- This fixed axle carries two idle wheels of a pool cleaning robot, one at each end. Datum: its mid-length.
- It lies in two 8 mm seats in the tub's walls, whose outer faces are 78.4 mm from the middle.
- Each wheel's hub has a running bore of 8.2 mm and ends 132 mm from the middle. A 1.6 mm washer follows, then a DIN 6799 size 6 clip, 0.7 mm thick.
- A cover closes each wheel 140 mm from the middle.
- The tread meets the floor 133 mm from the middle. Worst load is 45 N a wheel, when the full robot stands on two.
- Chlorinated water, years of use.
- 80,000 a year.

Pool water attacks plain and plated steel, so the axle is stainless 316. Bright 8 mm bar already fits seats and hubs, and turning only has to face, chamfer and groove it.

Bending is greatest at the tub wall: 45 N x (133 - 78.4) mm = 2,460 N mm. An 8 mm bar has a section modulus of 50 mm³, so the stress is 49 MPa, well inside what 316 carries.

Each clip groove is 6 mm in diameter and 0.75 mm wide. It starts 133.8 mm from the middle, which leaves hub and washer 0.2 mm of play. The grooves lie outside the wheels' load, so their smaller section does not matter.

At 275 mm long, the axle keeps almost 3 mm of metal beyond each groove and stops 2.5 mm short of the covers. Chamfers of 0.5 mm lead the wheels on.

The model, in build123d:

```python
"""Axle."""

from build123d import *

AXLE_D = 8
WHEEL_Y = 142
CAP_POCKET = 10


def level(z):
    return Plane.XY.offset(z)


CLIP_GROOVE_D = 6
CLIP_GROOVE_W = 0.75
WASHER_T = 1.6
CLIP_Y = WHEEL_Y - CAP_POCKET + WASHER_T + 0.2
AXLE_L, AXLE_CHAMFER = 275, 0.5

with BuildPart() as axle:
    Cylinder(AXLE_D / 2, AXLE_L)
    chamfer(axle.edges().filter_by(GeomType.CIRCLE), AXLE_CHAMFER)
    with BuildSketch(level(CLIP_Y), Plane.XY.reverse().offset(CLIP_Y)):
        Circle(AXLE_D)
        Circle(CLIP_GROOVE_D / 2, mode=Mode.SUBTRACT)
    extrude(amount=CLIP_GROOVE_W, mode=Mode.SUBTRACT)

result = axle.part
```
